Job: close the free end of a brush roller and hold the pin on which it turns. Zero is the end face of the roller's ABS core, positive outward.

The core is a tube, 16 mm outside and 11.0 mm bore, with rubber and bristle strips on it whose feet end at the same face. The pin is a bought stainless one, 3 × 12 mm, knurled at one end. It runs in a bush from 3.0 to 7.0. The bush's carrier begins at 3.0 and leaves the pin room to 8.7. Round the roller there is free room to a radius of 23 mm.

A jam can put 8.3 N across the pin at the bush. Speed is 1,200 rpm, among hair and grit. The plug stays in the core for life. Quantity: 60,000 a year.

The pin must stay true and never work loose, so the plug is moulded round its knurl instead of having it pressed in later. ABS bonds to the ABS core.

The pin sits from -4 to 8, which fills the bush and stops 0.7 mm short of the limit. Plastic holds 6.8 mm of it. With the load 2.2 mm beyond the plastic, the highest pressure is 8.3 / (2.97 × 6.8) × (4 + 6 × 2.2 / 6.8) = 2.4 MPa, which is low.

A 10.94 mm spigot, 3.7 long, centres the plug and leaves a thin gap for adhesive. It is hollow, with a separate boss round the pin, so no section is thick enough to sink. A 22 mm flange, 1.6 thick, covers the strips' feet and stands in the way of hair creeping to the pin. The outer boss ends at 2.8, leaving 0.2 mm before the carrier.

CAD program (CadQuery, mm):

```python
"""Idle plug."""

import cadquery as cq

DRAFT = 1
AXLE_PLAY = 0.03
ROLLER_X = 3
ROLLER_L = 176
CORE_BORE = 11
CAP_X = (94, 101.2)
IDLE_PIN_D = 3
IDLE_PIN_Z = (-4, 8)


def roller_plug():
    """The flange and hollow spigot that both end plugs have; z points out of the core."""
    return (
        cq.Workplane("XZ")
        .polyline([(0, 0), (3.7, 0), (3.8, -3.7), (CORE_BORE / 2 - 0.4, -3.7), (CORE_BORE / 2 - 0.07, -3.2), (CORE_BORE / 2 - 0.03, 0), (11, 0), (10.95, 1.6), (0, 1.6)])
        .close()
        .revolve(360, (0, 0, 0), (0, 1, 0))
    )


reach = CAP_X[0] - ROLLER_X - ROLLER_L / 2
outer_peg = cq.Workplane("XY", origin=(0, 0, 1)).circle(7 / 2).extrude(reach - 0.2 - 1, taper=DRAFT)
inner_peg = cq.Workplane("YX", origin=(0, 0, 0.5)).circle(5.6 / 2).extrude(0.5 - IDLE_PIN_Z[0], taper=DRAFT)

plug = (
    roller_plug()
    .union(outer_peg)
    .union(inner_peg)
    .faces(">Z")
    .workplane(origin=(0, 0, 0))
    .hole(IDLE_PIN_D - AXLE_PLAY)
)

result = plug
```
